- Carries and turns one drive wheel of an indoor robot. The gearbox must bear neither the wheel's weight nor its thrust.
- All positions are in mm along the axis, from the gearbox's front face.
- Motor shaft: 8 across, ends at 22. Its 3 x 3 x 12 key lies from 8 to 20, on a seat 2.2 from the axis.
- Two 6001 bearings (12 x 28 x 8) side by side, from 29 to 45. Inboard of them the free bore is 24 across, back to 6.
- A loose ring fills 45 to 49. The wheel's hub follows, from 49 to 67: bore 12, keyway for a 4 x 4 x 10 key.
- The wheel comes off from outside with one hand tool.
- Load: up to 240 N on the tread, whose middle is at 40; torque 3.4 N m.
- Wet floors and cleaning water.
- Needed: 100 a year.

Wet floors call for stainless steel, and 303 turns well. The bearings alone have to locate the axle, so a 16 mm shoulder at 29 stops against the inner ring, and the motor's shaft only slides into a bore of 8.03 mm. That bore ends at 23, 1 mm beyond the shaft.

The inboard end is 20 mm across, to leave metal round the motor's keyway. This slot is milled from the end face, blind and closed outward, so the key can't leave.

The 12 mm journal runs on through bearings, ring and hub and stops at 66.5. Being 0.5 mm short, it lets an M5 screw and washer clamp the hub and not the axle's end.

In torsion the weakest place is the wheel's key seat, 2.5 mm deep, over the M5 hole. Taken as a 9.5 mm bar with a 5 mm hole, it sees about 22 MPa at 3.4 N m.

The model, in CadQuery:

```python
"""Axle."""

import cadquery as cq

PITCH = {3: 0.5, 4: 0.7, 5: 0.8, 6: 1, 8: 1.25}  # a hole of one of these sizes is tapped
LEAD_IN = 0.5
MOTOR_SHAFT = 8
MOTOR_SHAFT_END = 22
AXLE_D = 12
BEARING_AT, HUB_AT, HUB_LENGTH = 29, 49, 18
KEY, KEY_AT, KEY_SEAT = (10, 4), 57, 3.5  # DIN 6885 A 4 x 4 x 10
MOTOR_KEY = (12, 3)
MOTOR_KEY_SEAT = 2.2
EDGE = 0.4
AXLE, AXLE_BORE_END, AXLE_THREAD = (7, (20, 26), (16, BEARING_AT), (AXLE_D, HUB_AT + HUB_LENGTH - 0.5)), MOTOR_SHAFT_END + 1, (5, 13)


def tapped(body, d, depth):
    """A blind thread in the top face, and the deeper hole of its tap drill."""
    return (
        body.faces(">Z").workplane().hole(d, depth)
        .faces(">Z").workplane().hole(d - PITCH[d], depth + 3 * PITCH[d])
    )


AXLE_BORE, MOTOR_KEYWAY, MOTOR_KEYWAY_END = MOTOR_SHAFT + 0.03, MOTOR_KEY[1] + 0.04, 21


def motor_keyway():
    """Seen from the axle's end; blind and closed outward, so that the key can't leave."""
    middle = MOTOR_KEY_SEAT + MOTOR_KEY[1] / 2
    end = MOTOR_KEY_SEAT + MOTOR_KEY[1] + 0.2
    return (
        cq.Workplane("XY", origin=(middle, 0, AXLE[0]))
        .slot2D(2 * (end - middle) + MOTOR_KEYWAY, MOTOR_KEYWAY)
        .extrude(MOTOR_KEYWAY_END - AXLE[0])
    )


def make_axle():
    start, (flange_d, flange_end), (shoulder_d, shoulder_end), (shaft_d, shaft_end) = AXLE
    axle = (
        cq.Workplane("XY", origin=(0, 0, start))
        .circle(flange_d / 2).extrude(flange_end - start)
        .edges("%CIRCLE").chamfer(EDGE)
        .faces(">Z").workplane()
        .circle(shoulder_d / 2).extrude(shoulder_end - flange_end)
        .faces(">Z").edges().chamfer(EDGE)
        .faces(">Z").workplane()
        .circle(shaft_d / 2).extrude(shaft_end - shoulder_end)
        .faces(">Z").edges().chamfer(EDGE)
    )
    axle = (
        axle.faces("<Z").workplane().hole(AXLE_BORE, AXLE_BORE_END - start)
        .faces("<Z").edges(cq.selectors.RadiusNthSelector(0)).chamfer(LEAD_IN)
        .cut(motor_keyway())
    )
    axle = tapped(axle, *AXLE_THREAD)
    key_seat = cq.Workplane("YZ", origin=(KEY_SEAT, 0, KEY_AT)).slot2D(*KEY, 90).extrude(AXLE_D)
    return axle.cut(key_seat)


result = make_axle()
```
